Where a bundle of leads and air tubes, 14.9 mm across, leaves the end of an aluminium sleeve in a robot's elbow, it bends and twists as the sleeve turns ±185°, and the sleeve's thin edge would cut it. This part gives that end a smooth outlet; the sleeve is 18 mm outside and 16.5 mm inside, and a drive tube with a 32 mm bore spins round it. The elbow can run 40 K warmer than the room in which the part is fitted, it must not come loose, and we make 300 a year.

The leads need a rounded edge that stays put in the heat. The mouth is pressed onto the sleeve with 0.04 mm of interference over about 7 mm of its 8 mm socket (lead-in chamfers take the rest), and it is 6061-T6 because the sleeve is aluminium too. A PA12 mouth would grow about 0.055 mm more than the sleeve over 40 K and drop off.

Beyond the sleeve's end a 5 mm nose carries on with a 16.2 mm bore. That is 0.3 mm narrower than the sleeve, so the bundle rides on the nose and never meets the sleeve's edge. The outlet is rounded to 3.5 mm. The nose's other edge, where its bore meets the sleeve's end, is rounded to 0.3 mm: it stands 0.15 mm inside the sleeve's bore, and the leads twist across it, so a sharp one could cut them too.

An outside diameter of 25 mm gives room for that radius and leaves 3.5 mm to the spinning tube. The part is turned and left bare, so no coating alters the press fit.

CAD program (CadQuery, mm):

```python
"""J4 mouth. It is pressed onto the sleeve, whose end is on z = 0. Its bore is the narrower, so the leads never touch the sleeve's edge."""

import cadquery as cq

LEAD = 0.5  # lead-in chamfer of seats and spigots
SLEEVE_J4 = (18, 16.5, 32, 150)
MOUTH_D, MOUTH_BORE, MOUTH_R, MOUTH_NOSE, MOUTH_SOCKET, MOUTH_TIGHT = 25, 16.2, 3.5, 5, 8, 0.04  # bell mouth on the J4 sleeve's free end, of the sleeve's metal, so that it stays tight when warm
MOUTH_EDGE = 0.3  # round on the nose's inner edge, which stands inside the sleeve's bore


def turned(profile):
    """A solid of revolution from (radius, place along the axis) points."""
    return cq.Workplane("XZ").polyline(profile).close().revolve(360, (0, 0, 0), (0, 1, 0))


MOUTH_SEAT = (SLEEVE_J4[0] - MOUTH_TIGHT) / 2
MOUTH_INSIDE = [(MOUTH_SEAT + LEAD, MOUTH_SOCKET), (MOUTH_SEAT, MOUTH_SOCKET - LEAD), (MOUTH_SEAT, 0), (MOUTH_BORE / 2, 0)]

mouth = turned([*MOUTH_INSIDE, (MOUTH_BORE / 2, -MOUTH_NOSE), (MOUTH_D / 2 - 0.3, -MOUTH_NOSE), (MOUTH_D / 2, 0.3 - MOUTH_NOSE), (MOUTH_D / 2, MOUTH_SOCKET)])
mouth = mouth.faces("|Z").faces("<Z[1]").edges(cq.selectors.RadiusNthSelector(0)).fillet(MOUTH_EDGE)  # on z = 0
mouth = mouth.faces("<Z").edges(cq.selectors.RadiusNthSelector(0)).fillet(MOUTH_R)

result = mouth
```
